1,200 screens a year are needed to cover the air inlets of a fireplace's water trough, six to a product.

- Each covers an opening 423 mm long and 98 mm high in a 2 mm stainless wall, and is TIG tacked to the outside of that wall.
- Free area at least 115 cm² each.
- A 12 mm test finger must not pass.
- A frame rail runs 8 mm in front of the wall, so the screen has to stay flat and close to it.
- Room air passes inward; mist and splashes reach the inner side.
- No load beyond an occasional knock.

Splashes from inside call for stainless 304, and the welds want the same metal as the wall. At 1.5 mm thick the screen leaves 6.5 mm to the rail. It is punched on a turret press and powder coated.

Holes of 8 mm stop the test finger. On a square 12.5 mm grid the webs are 4.5 mm, three times the thickness, which keeps the sheet flat enough under the punch. There are 34 x 8 = 272 holes, 137 cm² together.

The count also suits a cluster tool that punches 2 x 4 holes at a stroke: 34 strokes instead of 272.

The hole field measures 420.5 x 95.5 mm, just inside the opening, so no hole is masked by the wall. The outside is 435 x 110 mm, which gives a 6 mm lap all round, with TIG tacks along the screen's edge. Spot welds would not do here: their nuggets, 5 to 6 mm wide, want a lap of some 15 mm.

The part in CadQuery (millimetres):

```python
"""Inlet screen."""

import cadquery as cq

MESH = 1.5
FIELD_L = 435
FIELD_H = 110
INLET_HOLE, INLET_PITCH, INLET_COUNT = 8, (12.5, 12.5), (34, 8)

result = (
    cq.Workplane("XY")
    .rect(FIELD_L, FIELD_H)
    .rarray(*INLET_PITCH, *INLET_COUNT)
    .circle(INLET_HOLE / 2)
    .extrude(MESH)
)
```
